The cable harness of a welding robot climbs the outside of its lower arm, and loops freely at both ends. This part holds it to the arm.

- Two bought saddle clamps for the 27 mm harness, one 392 mm above the other. Each foot is 62 × 18 mm and 1.5 mm thick, with two M4 × 6 screws 48 mm apart.
- The arm offers four M6 threads in two milled pads, 80 and 360 mm above the lower clamp, 56 mm apart across the arm. Between and beyond the pads the cast surface lies lower and is uneven.
- Once the part is on the arm, there are nearly 30 mm of room behind the lower clamp, but only about 5 mm behind the upper one.
- Assume a pull of 50 N at either clamp, in any direction, as the arm swings.
- Welding spatter and dust.
- 300 a year.

Clamps and pads lie in one plane, so a flat plate does the job without a bend: 76 × 426 mm, laser-cut from S235. It bridges the uneven casting and rests on the two pads only.

Nuts behind the upper clamp could hardly be held, so both clamps' M4 threads are tapped into the plate itself. That settles the thickness. At 4.76 mm the screws, which reach 4.5 mm past the clamp's foot, find over six turns of thread and stop short of the arm.

The lower clamp hangs 80 mm beyond its pad. A pull of 50 N bends the plate there with 4,000 N mm, or 17 MPa over the section modulus of 236 mm³ that the screw holes and the rounded rim leave. The width leaves 7 mm beside each clamp's foot. Four plain 6.6 mm holes take the M6 screws, and the corners are rounded to 6 mm.

The harness lies on the plate and flexes over its two ends, 11 mm past the lower clamp's foot and 5 mm past the upper one's. The square edges that the laser leaves could chafe it there, so after cutting the plate's outer rim is rounded to 1 mm, all the way round.

The part in build123d (millimetres):

```python
"""Cable plate, as it lies on the arm: z runs up the arm from the shoulder axis, with the lower clamp at z = 160, and -y points away from the arm."""

import math
from typing import NamedTuple
from build123d import *

MIDDLE = (0, 0)
PITCH = {3: 0.5, 4: 0.7, 5: 0.8, 6: 1, 8: 1.25, 10: 1.5, 12: 1.75, 14: 1.5, 16: 2, 20: 1.5, 36: 1.5}  # M14, M20 and M36 are fine threads
TAP_DRILL = {3: 2.5, 4: 3.3, 5: 4.2, 6: 5, 8: 6.8, 10: 8.5, 12: 10.2, 14: 12.5, 16: 14, 20: 18.5, 36: 34.5}
CLEARANCE = {3: 3.4, 4: 4.5, 5: 5.5, 6: 6.6, 8: 9, 10: 11, 12: 13.5, 16: 18}
COUNTERBORE = {3: 6.5, 4: 8, 5: 10, 6: 11, 8: 15, 10: 18, 12: 20, 16: 33}
BUSH = {4: (5.5, 8, 1.5, 12), 6: (8, 18, 2, 8), 8: (10, 16, 2, 9)}  # insulating bush: hole, counterbore, collar, shank length


def sign(axis):
    return -1 if axis[0] == "-" else 1


def opposite(axis):
    return ("+" if sign(axis) < 0 else "-") + axis[-1]


def spot(axis, level, at=MIDDLE):
    u, v = at[:2]
    return Vector({"x": (level, u, v), "y": (u, level, v), "z": (u, v, level)}[axis[-1]])


def way(axis):
    return spot(axis, sign(axis))


def seat(axis, level=0, at=MIDDLE, spin=0):
    """The place of a piece whose own z points along the axis."""
    return Plane(spot(axis, level, at), spot(axis, 0, (1, 0)), way(axis)).location * Rot(0, 0, spin)


def polar(radius, angle, centre=MIDDLE):
    return (centre[0] + radius * math.cos(math.radians(angle)), centre[1] + radius * math.sin(math.radians(angle)))


def heading(a, b):
    return math.degrees(math.atan2(b[1] - a[1], b[0] - a[0]))


def rect(u0, u1, v0, v1):
    return [(u0, v0), (u1, v0), (u1, v1), (u0, v1)]


def corners(points, radius=0):
    """Each corner as its point, or as start, middle and end of its arc. A third number is that corner's own radius."""
    found = []
    for before, p, after in zip([points[-1], *points], points, [*points[1:], points[0]]):
        r = p[2] if len(p) > 2 else radius
        back, on = heading(p, before), heading(p, after)
        half = ((on - back + 180) % 360 - 180) / 2
        leg, deep = r / math.tan(math.radians(abs(half))), r / math.sin(math.radians(abs(half))) - r
        found.append([polar(leg, back, p), polar(deep, back + half, p), polar(leg, on, p)] if r else [p[:2]])
    return found


def outline(axis, level, points, radius=0):
    """A sketch across the axis: a polygon with rounded corners."""
    bends = [[spot(axis, level, p) for p in corner] for corner in corners(points, radius)]
    edges = []
    for corner, following in zip(bends, [*bends[1:], bends[0]]):
        if len(corner) == 3:
            edges.append(Edge.make_three_point_arc(*corner))
        if (following[0] - corner[-1]).length > 1e-6:
            edges.append(Edge.make_line(corner[-1], following[0]))
    return Face(Wire(edges))


def rod(axis, start, end, d, at=MIDDLE):
    return Solid.make_cylinder(d / 2, abs(end - start), Plane(seat("+" + axis[-1], min(start, end), at)))


class Cut(NamedTuple):
    """A machined feature. The tool comes from the side that axis names, and cuts from level top to level floor.

    face, pocket, slot (a fit): at is an outline, d its corner radius. bore (a fit), recess, back (a face cut from behind, through a bore),
    sink, drill, ream, tap (blind), thread (through): at lists centres, d is the diameter, cored that of the hole already there.
    spigot: all between the diameters d and cored goes.
    """
    kind: str
    axis: str
    top: float
    floor: float
    at: list
    d: float = 8
    cored: float = 0
    lead: float = 0

    def solids(self):
        down = -sign(self.axis)
        if self.kind in ("face", "pocket", "slot"):
            return [Solid.extrude(outline(self.axis, self.floor, self.at, self.d), spot(self.axis, self.top - self.floor))]
        if self.kind == "spigot":
            return [rod(self.axis, self.top, self.floor, self.cored, p) - rod(self.axis, self.top, self.floor, self.d, p) for p in self.at]
        found = [rod(self.axis, self.top, self.floor, self.d, p) for p in self.at]
        if self.kind == "tap":
            found += [rod(self.axis, self.floor, self.floor + down * 2 * PITCH[self.d], TAP_DRILL[self.d], p) for p in self.at]
        if self.lead:
            found += [Solid.make_cone(self.d / 2 + self.lead, self.d / 2 - 0.5, self.lead + 0.5, Plane(seat(opposite(self.axis), self.top, p))) for p in self.at]
        return found


def machine(cuts):
    for cut in cuts:
        add(cut.solids(), mode=Mode.SUBTRACT, clean=False)


class Bolts(NamedTuple):
    """A set of screws. Their heads look along axis and bear at level head; the threads in the other piece begin at level joint."""
    d: int
    length: int
    axis: str
    head: float
    joint: float
    at: list
    standard: str = "ISO4762"

    def clear(self, top=None, floor=None):
        return Cut("drill", self.axis, self.head if top is None else top, self.joint if floor is None else floor, self.at, CLEARANCE[self.d])

    def clear_from_behind(self):
        return Cut("drill", opposite(self.axis), self.joint, self.head, self.at, CLEARANCE[self.d])

    def sunk(self, top):
        return Cut("sink", self.axis, top, self.head, self.at, COUNTERBORE[self.d])

    def washered(self, top):
        """The counterbore for screws with washers under their heads."""
        _, across, thick = WASHER[self.d]
        return Cut("sink", self.axis, top, self.head - sign(self.axis) * thick, self.at, across + 0.5)

    def bushed(self, top, floor):
        """The counterbore and the hole for screws that insulating bushes keep off the metal."""
        hole, counterbore, collar, _ = BUSH[self.d]
        under = self.head - sign(self.axis) * collar
        return [Cut("sink", self.axis, top, under, self.at, counterbore), Cut("drill", self.axis, top, floor, self.at, hole)]

    def tapped(self):
        return Cut("tap", self.axis, self.joint, self.head - sign(self.axis) * (self.length + 2 * PITCH[self.d]), self.at, self.d)

    def tapped_through(self, floor):
        return Cut("thread", self.axis, self.joint, floor, self.at, self.d)

    def places(self):
        return [seat(self.axis, self.head, p) for p in self.at]

    def along(self, axis, level=0, centre=MIDDLE):
        """The same screws, given about z, as the link sees them when their piece stands at seat(axis, level, centre)."""
        hand = 1 if axis in ("+x", "-y", "+z") else -1
        return self._replace(axis=axis if self.axis == "+z" else opposite(axis), head=level + sign(axis) * self.head, joint=level + sign(axis) * self.joint,
                             at=[(centre[0] + u, centre[1] + hand * v) for u, v in self.at])


class Sheet(NamedTuple):
    """Folded sheet. The first panel's underside lies at level and its thickness along axis; positive angles fold that way.
    Its points run anticlockwise as seen from there. The inside radius of every bend is the thickness. A flat plate's rim may have a bevel on both sides."""
    thickness: float
    axis: str
    level: float
    points: list
    flaps: tuple = ()
    cuts: tuple = ()
    bevel: float = 0

    def panels(self, plane=None, points=None, flaps=None, flat=Plane.XY):
        """Every panel: its plane as folded, its plane in the flat blank, its points, and its flaps with their bend's planes and width."""
        if plane is None:
            plane, flaps = Plane(seat(self.axis, self.level)), self.flaps
            points = [(*tuple(plane.to_local_coords(spot(self.axis, self.level, p)))[:2], *p[2:]) for p in self.points]
        bends, beyond = [], []
        for flap in flaps:
            a, b = points[flap.edge][:2], points[(flap.edge + 1) % len(points)][:2]
            width, hinge = math.dist(a, b), Pos(*b) * Rot(0, 0, heading(b, a))
            centre = Pos(0, 0, 2 * self.thickness if flap.angle > 0 else -self.thickness)
            allowance = math.radians(abs(flap.angle)) * 1.38 * self.thickness
            shape = flap.shape if isinstance(flap.shape, list) else [(width, flap.shape), (0, flap.shape)]
            bends.append((flap, plane.location * hinge, centre, flat.location * hinge, width, allowance))
            beyond += self.panels(Plane(plane.location * hinge * centre * Rot(flap.angle, 0, 0) * centre.inverse()), [(0, 0), (width, 0), *shape],
                                  flap.flaps, Plane(flat.location * hinge * Pos(0, allowance)))
        return [(plane, flat, points, bends), *beyond]


WASHER = {6: (6.4, 12, 1.6), 8: (8.4, 16, 1.6), 10: (10.5, 20, 2), 12: (13, 24, 2.5), 16: (17, 30, 3)}  # ISO 7089
STAY_T = 4.76
ARM_PLATE_Y = -198
ARM_PLATE_ROUND = 1  # radius of the outer rim, as the harness flexes over its ends
ARM_PLATE_BOLTS = Bolts(6, 12, "-y", ARM_PLATE_Y - STAY_T, ARM_PLATE_Y, rect(-28, 28, 240, 520))
CLAMP_Z = (160, 552)
CLAMP_SPAN = 48
CLAMP_T = 1.5
CLAMP_Y = ARM_PLATE_Y - STAY_T
CLAMP_BOLTS = Bolts(4, 6, "-y", CLAMP_Y - CLAMP_T, CLAMP_Y, rect(-CLAMP_SPAN / 2, CLAMP_SPAN / 2, *CLAMP_Z))
ARM_PLATE = Sheet(STAY_T, "-y", ARM_PLATE_Y, [(*p, 6) for p in rect(-38, 38, 140, 566)], cuts=[ARM_PLATE_BOLTS.clear(), CLAMP_BOLTS.tapped_through(ARM_PLATE_Y)])
sheet = ARM_PLATE

with BuildPart() as piece:
    for plane, _, points, bends in sheet.panels():
        extrude(plane.location * outline("z", 0, points), sheet.thickness, dir=plane.z_dir)
        for flap, hinge, centre, _, width, _ in bends:
            about = Axis((hinge * centre).position, Plane(hinge).x_dir * math.copysign(1, flap.angle))
            revolve(hinge * outline("y", 0, rect(0, width, 0, sheet.thickness)), about, abs(flap.angle))
    machine(sheet.cuts)
    if sheet.bevel:
        under, *_, over = piece.faces().sort_by(Axis((0, 0, 0), way(sheet.axis)))
        chamfer([*under.outer_wire().edges(), *over.outer_wire().edges()], sheet.bevel)
    outer = piece.faces().sort_by(Axis((0, 0, 0), way(sheet.axis)))[-1]
    fillet(outer.outer_wire().edges(), ARM_PLATE_ROUND)

result = piece.part
```
